The lower half of a sealed electronics housing hangs in the deck of an underwater vehicle. Heights are from the deck's top, in mm.

- Deck: 12 thick, with a slot 121 wide that the base slides into from the 270-degree side. Four 5.5 holes lie on a 138 circle at 11.25, 56.25, 123.75 and 168.75 degrees.
- Above, from +8: a tube, bore 116, outside 122, sealed to the base. Four M5 tie screws come down on the same circle at 45, 135, 225 and 315 degrees. They also earth the base, as there is 400 V in the housing.
- Sixteen M10 x 1 cable fittings, evenly spaced from 0 degrees, at −23: studs 6 long, hexagons 13 across flats, face seals.
- Inside: a round board, 98 across, on four M3 posts in a 43 square, with wires passing its edge. Seven motor drivers under it shed their heat through this part.
- A thruster's pod lies below, its top at −72. Its duct rises to −47 beside the base, 58 from the base's axis on the 0-degree side.
- 20 bar outside, salt water. 30 a year.

Heat and pressure both point to aluminium. I turn the base from 6061-T6 and mill the flats and holes, then anodise it with threads and fits masked, so that the tie screws earth it through bare metal.

A flange 148 mm across and 8 thick rests on the deck and takes both sets of M5 threads. The neck below it, 120.4 mm, slides in the slot with 0.3 mm each side. Under the deck sixteen flats are milled, 118 mm across, each about 23 mm wide, so a face seal and hexagon sit fully on one. The wall there is 6 mm, as long as the studs. Below the flats the base is 114 mm across, which clears the thruster's duct by 1 mm.

The bore of 106 mm leaves 4 mm round the board for wires. The floor is 11 mm thick and ends at −70. At 20 bar it sees at most 1.24 x 2 x 53² / 11² = 58 MPa, and the M3 threads stop 4 mm short of the water. Being flat inside, it takes the drivers' heat through thin pads.

A 14 mm spigot with two O-ring grooves, 113 mm across, seals the tube with 25% squeeze.

The model, in build123d:

```python
"""Housing base. z = 0 lies 224 below the deck's top."""

import math
from build123d import *

GROOVE_W = 2.8
PORT_D = 10
SHEET = 12
DECK_Z = 212
DECK_TOP = DECK_Z + SHEET
CAN_BOTTOM = 154
CAN_FLOOR = 165
CAN_FLANGE_TOP = 232
CAN_BORE = 106
FLANGE_D = 148
CAN_PCD = 138
CAN_NECK = 120.4
SPIGOT_D, CAN_SEAL = 115.9, 113
SEAL_STEPS = (4.5, 9.5)
FLATS = 16
FLAT_R = 59
FLAT_FROM = 191
FLAT_TO = 211
SOCKET_Z = 201
TIE_ANGLES, MOUNT_ANGLES = (45, 135, 225, 315), (11.25, 56.25, 123.75, 168.75)
BASE_OUT = [(110, CAN_BOTTOM), (114, 156), (114, FLAT_FROM), (CAN_NECK, FLAT_FROM), (CAN_NECK, DECK_TOP),
            (FLANGE_D, DECK_TOP), (FLANGE_D, CAN_FLANGE_TOP), (SPIGOT_D, CAN_FLANGE_TOP), (SPIGOT_D, 245), (115, 246)]
BASE_IN = [(0, CAN_FLOOR), (CAN_BORE, CAN_FLOOR), (CAN_BORE, 245.5), (107, 246)]
BASE_GROOVES = [(CAN_SEAL, CAN_FLANGE_TOP + s - GROOVE_W / 2, CAN_FLANGE_TOP + s + GROOVE_W / 2) for s in SEAL_STEPS]
POST_PITCH = 43


def half_section(outside, inside=(), grooves=(), recesses=()):
    """What is revolved about z. Grooves are cut from outside and recesses from inside: (diameter, from, to)."""
    inside = list(inside)
    if not inside or inside[0][1] > outside[0][1]:
        inside.insert(0, (0, outside[0][1]))
    if inside[-1][1] < outside[-1][1]:
        inside += [(0, inside[-1][1]), (0, outside[-1][1])]
    with BuildSketch(Plane.XZ, mode=Mode.PRIVATE) as sketch:
        with BuildLine():
            ends = [(inside[0], outside[0][:2]), (inside[-1], outside[-1][:2])]
            for a, b in [*zip(outside, outside[1:]), *zip(inside, inside[1:]), *ends]:
                start, end = (a[0] / 2, a[1]), (b[0] / 2, b[1])
                if len(b) == 3:
                    RadiusArc(start, end, -b[2])
                elif start != end:
                    Line(start, end)
        make_face()
        for cuts, side in ((grooves, Align.MIN), (recesses, Align.MAX)):
            for d, z0, z1 in cuts:
                with Locations((d / 2, z0)):
                    Rectangle(d / 2, z1 - z0, align=(side, Align.MIN), mode=Mode.SUBTRACT)
    return sketch.sketch


UP = (Align.CENTER, Align.CENTER, Align.MIN)


def facing(at, normal, x_dir=None):
    return Plane(origin=at, x_dir=x_dir, z_dir=normal).location


def polar(radius, angle):
    return radius * math.cos(math.radians(angle)), radius * math.sin(math.radians(angle))


def flat(number):
    """The middle of a flat of the housing's base, looking out."""
    return Rot(0, 0, number * 360 / FLATS) * facing((0, -FLAT_R, SOCKET_Z), (0, -1, 0), (1, 0, 0))


POSTS = [(i * POST_PITCH / 2, j * POST_PITCH / 2) for i in (-1, 1) for j in (-1, 1)]
BLIND_THREAD = 7

with BuildPart() as base:
    revolve(half_section(BASE_OUT, BASE_IN, BASE_GROOVES), Axis.Z)
    with Locations(*[flat(k) for k in range(FLATS)]):
        Box(30, FLAT_TO - FLAT_FROM, 5, align=UP, mode=Mode.SUBTRACT)
        Hole(PORT_D / 2, 8)
    with Locations(*[(*polar(CAN_PCD / 2, a), CAN_FLANGE_TOP) for a in TIE_ANGLES + MOUNT_ANGLES]):
        Hole(5 / 2, 10)
    with Locations(*[(x, y, CAN_FLOOR) for x, y in POSTS]):
        Hole(3 / 2, BLIND_THREAD)

result = base.part
```
